- Props the free end of a horizontal beam on the floor beside a pallet place, and holds the sensor that sees the pallet.
- Datum: the floor, and the beam's end face.
- Beam: 80 mm square, top at 190 mm; two M6 threads in its top, on the centre line, 40 and 85 mm in from the end.
- Sensor: 70 wide, 54 high, 55 deep, under the beam and facing back along it; centre 42 mm above the floor; two M4 screws, one 18 mm above and one 18 mm below the centre.
- The site may anchor the beam's end to the floor with an M12 bolt, reached from outside.
- Load: a person stepping on the beam's end, 1,000 N.
- Pallet trucks pass close by. 400 a year.

One strip of 5 mm S235, 80 mm wide like the beam, does all three jobs with two bends, so it is laser cut and bent.

The upper tab lies on the beam and takes its two screws. The web drops to the floor 5 mm clear of the beam's end, which leaves room for the bend's inside radius. The foot turns outward, where its 13 mm anchor hole can be drilled through and tightened.

The foot bears on the floor from the end of its bend, 55 mm out from the first screw. If the tab took the whole step alone, its section through the 6.6 mm screw hole would see 1,000 x 55 / ((80 - 6.6) x 5² / 6) = 180 MPa, under the steel's 235.

The sensor's M4 threads are cut straight into the web, so no nuts are needed behind it. The bracket has no height adjustment: on an uneven floor it needs shims.

The part in build123d (millimetres):

```python
"""Floor bracket."""

import functools
from build123d import *

CLEAR = {2.5: 2.9, 3: 3.4, 4: 4.5, 5: 5.5, 6: 6.6, 8: 9, 10: 11}
DECK_Z = 200
DECK_T = 10
OUTRIGGER = (80, 80, 6)
BRACKET_T, BRACKET_FOOT, BRACKET_TAB, BRACKET_SCREWS = 5, 80, 110, (40, 85)
SHEET = 2
FRAME_TOP = DECK_Z - DECK_T
HIGH = (Align.CENTER, Align.CENTER, Align.MAX)


def spots(points, z=0):
    return [Pos(x, y, z) for x, y in points]


def outline(points, plane=Plane.XY):
    area = sum(a[0] * b[1] - b[0] * a[1] for a, b in zip(points, points[1:] + points[:1]))
    with BuildSketch(plane) as sketch:
        Polygon(*(points if area > 0 else points[::-1]), align=None)
    return sketch.sketch


def rectangle(x0, x1, y0, y1):
    return [(x0, y0), (x1, y0), (x1, y1), (x0, y1)]


def drill(places, d, depth):
    """Holes from each place down its own z."""
    with Locations(*places):
        Cylinder(d / 2, depth, align=HIGH, mode=Mode.SUBTRACT)


def flange(a, b, height, t=SHEET, angle=90, on=Plane.XY, shape=None):
    """Bends a flange up from the edge a-b, which has the sheet on its left; the inside radius is one thickness.
    height: over the outside of a square bend. Returns the flange's outer face: x from b to a, y away from the bend, z inward."""
    start, end = on.from_local_coords((*a, 0)), on.from_local_coords((*b, 0))
    width, back = (end - start).length, (start - end).normalized()
    axis = Axis(end + on.z_dir * 2 * t, back)
    edge = outline(rectangle(0, width, 0, t), Plane(origin=end, x_dir=back, z_dir=back.cross(on.z_dir)))
    revolve(edge, axis=axis, revolution_arc=angle)
    face = Plane(origin=end.rotate(Axis((0, 0, 0), back), angle) + axis.position - axis.position.rotate(Axis((0, 0, 0), back), angle),
                 x_dir=back, z_dir=on.z_dir.rotate(Axis((0, 0, 0), back), angle))
    extrude(outline(shape or rectangle(0, width, 0, height - 2 * t), face), t, dir=face.z_dir)
    return face


BRACKET_H, SENSOR_Z, SENSOR_HOLES = FRAME_TOP + BRACKET_T, 42, ((0, -18), (0, 18))


@functools.cache
def make_floor_bracket():
    """The web lies along y from the floor; the tab bends over the beam, the foot the other way.
    z = 0 is the web's outer face; the beam's end face lies at z = 10."""
    t, half = BRACKET_T, OUTRIGGER[0] / 2
    with BuildPart() as bracket:
        extrude(outline(rectangle(-half, half, 2 * t, BRACKET_H - 2 * t)), t)
        tab = flange((half, BRACKET_H - 2 * t), (-half, BRACKET_H - 2 * t), BRACKET_TAB, t)
        back = Plane(origin=(0, 0, t), x_dir=(-1, 0, 0), z_dir=(0, 0, -1))
        foot = flange((-half, 2 * t), (half, 2 * t), BRACKET_FOOT, t, on=back)
        drill([tab.location * Pos(half, y, t) for y in BRACKET_SCREWS], CLEAR[6], t)
        drill([foot.location * Pos(half, 45, t)], 13, t)  # for a floor anchor
        drill(spots([(x, SENSOR_Z + y) for x, y in SENSOR_HOLES], t), 4, t)
    return bracket.part


result = make_floor_bracket()
```
